Job: a rim that frames a toy drone's camera, keeps its front panel in place and stands out against the black body.

- It is fixed to the front of the camera's housing, which measures 19.4 x 11.7 mm outside and has a 17.3 x 9.6 mm opening.
- The panel's edge, 17.1 x 9.4 mm, lies flush with the housing's front. The panel's centre, 16.45 x 8.75 mm, stands 0.8 mm forward of it and must stay visible.
- The camera tilts about an axis 8.1 mm above the lens and 7.7 mm behind the housing's front. The table is 17.2 mm below that axis, and the rim must clear it at every angle.
- No screws or clips may show from the front.
- 200,000 a year, dry use.

The rim must overlap the panel's edge, yet leave the panel's centre free. An opening of 16.7 x 9.0 mm does both: it covers the edge by 0.2 mm and clears the centre by about 0.12 mm on each side. The outside is 19.3 x 11.6 mm, just within the housing, so that a small shift in gluing leaves no overhang.

Thickness is limited by the tilt. The lower front edge swings about the axis, and beyond about 2.6 mm it would reach the table. At 1.2 mm it stays 0.8 mm clear and still stands 0.4 mm proud of the panel.

White ABS, injection moulded, gives the colour without paint. Glue on the housing's front face holds it, out of sight. The outer front edge has a 0.2 mm chamfer, and the mould parts at the back.

The model, in CadQuery:

```python
"""Camera bezel. The rim that holds the front panel in the housing.

The origin lies 8.1 mm below the tilt axis and 7.7 mm behind the housing's front; the lens looks along -y, and z is up.
HEAD_WIDE and HEAD_HIGH are the housing's size at the origin, from which it narrows toward its front.
"""

import cadquery as cq

HEAD_WIDE = 19.6
HEAD_HIGH = 11.9
HEAD_R = 1.9
HEAD_FRONT = 7.7
RIM_WIDE = 1.3
RIM_THICK = 1.2
FACE = cq.Plane.named("XZ", origin=(0, -HEAD_FRONT, 0))

opening = (
    cq.Workplane(FACE)
    .rect(HEAD_WIDE - 2 * RIM_WIDE - 0.3, HEAD_HIGH - 2 * RIM_WIDE - 0.3)
    .extrude(RIM_THICK)
    .edges("|Y")
    .fillet(0.7)
)

result = (
    cq.Workplane(FACE)
    .rect(HEAD_WIDE - 0.3, HEAD_HIGH - 0.3)
    .extrude(RIM_THICK)
    .edges("|Y")
    .fillet(HEAD_R - 0.15)
    .faces("<Y")
    .edges()
    .chamfer(0.2)
    .cut(opening)
)
```
